A small stepper motor turns a filter wheel through a lamp's beam, and has to be held above an optical bench with its shaft level and parallel to the beam; 600 instruments a year need one holder each. From the shaft's axis and the motor's mounting face, the bench lies 77.5 mm below, with two M4 threads 10 mm to the motor's side of that face and 6 mm to the left and right of the axis, and a lens barrel of 23 mm diameter runs parallel to the shaft, 26 mm to one side. The motor is 20 mm square, 28 long and weighs 57 g, with a 15 mm pilot and four M2 threads on a 16 mm square; a 3 mm threaded standoff with a 4.2 mm shank, 12 mm below the axis, stops the wheel against the motor's 0.016 N m, and stray light must be kept low.

The load is small: the motor weighs 0.56 N, and its torque presses on the stop with 16 / 12 = 1.3 N. A plain angle of 1.5 mm aluminium 5052 carries that. The weight acts 14 mm from the upright, which is 8 N mm, or about 1 MPa even across the stop's hole.

It is laser-cut, so all the motor's holes come from one cut and agree with each other, then folded once, tumbled and anodised black against stray light.

The foot runs under the motor, not under the wheel. The motor's middle then lies above the foot, and the wheel's side of the upright stays free.

The angle is 24 mm wide, 4 more than the motor. Its edge ends 14 mm from the beam's axis, 2.5 mm clear of the barrel.

A 15.3 mm hole centres the motor by its pilot, and four holes of 2.4 mm take its screws. The stop is pressed into a hole of 4.2 mm.

The model, in CadQuery:

```python
"""Wheel bracket.

The origin is the lamp's arc, with y along the beam and z up. The motor's
shaft lies at x = -26, z = 0, and its mounting face at y = 78.
"""

import cadquery as cq

CLEAR = {2: 2.4, 3: 3.4, 4: 4.5}
STANDOFF_D = 4.2
T, BEND = 1.5, 1.5  # sheet and its inside radius
FLOOR = 20
DECK = FLOOR + T
BENCH_T = 8
BENCH_TOP = DECK + BENCH_T
BEAM_Z = 107
ARC_FOOT = BENCH_TOP - BEAM_Z
WHEEL_R = 26
WHEEL_MOTOR = 78
WHEEL_SCREWS = [(-WHEEL_R - 6, 68), (-WHEEL_R + 6, 68)]
STOP_R = 12

# Bent sheet: the foot and the motor wall
bracket = (
    cq.Workplane("YZ", origin=(-WHEEL_R - 12, 0, 0))
    .polyline(
        [
            (61, ARC_FOOT),
            (WHEEL_MOTOR + T, ARC_FOOT),
            (WHEEL_MOTOR + T, 12),
            (WHEEL_MOTOR, 12),
            (WHEEL_MOTOR, ARC_FOOT + T),
            (61, ARC_FOOT + T),
        ]
    )
    .close()
    .extrude(24)
    .edges(cq.selectors.NearestToPointSelector((-WHEEL_R, WHEEL_MOTOR, ARC_FOOT + T)))
    .fillet(BEND)
    .edges(">Y and <Z")
    .fillet(BEND + T)
)

# Screw holes in the foot
bracket = (
    bracket.copyWorkplane(cq.Workplane("XY", origin=(0, 0, ARC_FOOT + T)))
    .pushPoints(WHEEL_SCREWS)
    .hole(CLEAR[4], T)
)

# Motor, stop and motor screws in the wall
bracket = (
    bracket.copyWorkplane(cq.Workplane("XZ", origin=(-WHEEL_R, WHEEL_MOTOR, 0)))
    .pushPoints([(0, 0)])
    .hole(15.3, T)
    .pushPoints([(0, -STOP_R)])
    .hole(STANDOFF_D, T)
    .pushPoints([(x, z) for x in (-8, 8) for z in (-8, 8)])
    .hole(CLEAR[2], T)
)

result = bracket
```
